The rotor of this servo motor carries twenty glued magnets of 5.4 g in two rows of ten, each 18.9 long. Something must keep them on if the glue lets go, up to 6000 rpm, and hold any chips in.

Measured from the shaft's axis, the magnets' crowns lie on a 47.5 mm circle and their mass centres at a radius of about 22. A round plate, 47.6 across and 1 thick, closes each end of the rotor; the plates' outer faces are 40 apart. The stator's bore is 48.8, and at least 0.35 mm of air must remain all round. The part sits in the magnets' working flux and must not short-circuit it. Expect about 100 °C. One per motor, 100,000 a year.

Between the magnets and the least permitted air gap there is only 0.3 mm a side, so this is a thin tube: 48.0 outside, 47.7 inside, 40 long. It leaves 0.4 mm of air, 0.1 for glue over the magnets and 0.05 over the end plates.

The 0.15 mm wall is enough. At 6000 rpm a magnet pulls with 0.0054 × 628² × 0.022 = 47 N. Ten of them load the wall to 10 × 47 / 2π / (0.15 × 18.9) = 26 MPa, far below what 304 stainless carries. That steel is also practically non-magnetic, so the flux crosses it to the stator instead of running round in it.

I saw it from drawn thin-wall tube, which already has the wall and both diameters. It covers both end plates to their outer faces, so the magnets are enclosed.

The part in build123d (millimetres):

```python
"""Rotor sleeve."""

from build123d import *

STACK_Z = 21
ROTOR_D = 48
SLEEVE_T = 0.15
END_PLATE_T = 1
ROTOR_SHEET = 0.5
ROTOR_SHEETS = 76
CORE_L = ROTOR_SHEET * ROTOR_SHEETS


def annulus(bore, outside):
    with BuildSketch() as sketch:
        Circle(outside / 2)
        Circle(bore / 2, mode=Mode.SUBTRACT)
    return sketch.sketch


CORE_Z = STACK_Z - END_PLATE_T
CORE_END = STACK_Z + CORE_L + END_PLATE_T

with BuildPart() as sleeve:
    extrude(annulus(ROTOR_D - 2 * SLEEVE_T, ROTOR_D), CORE_END - CORE_Z)

result = sleeve.part
```
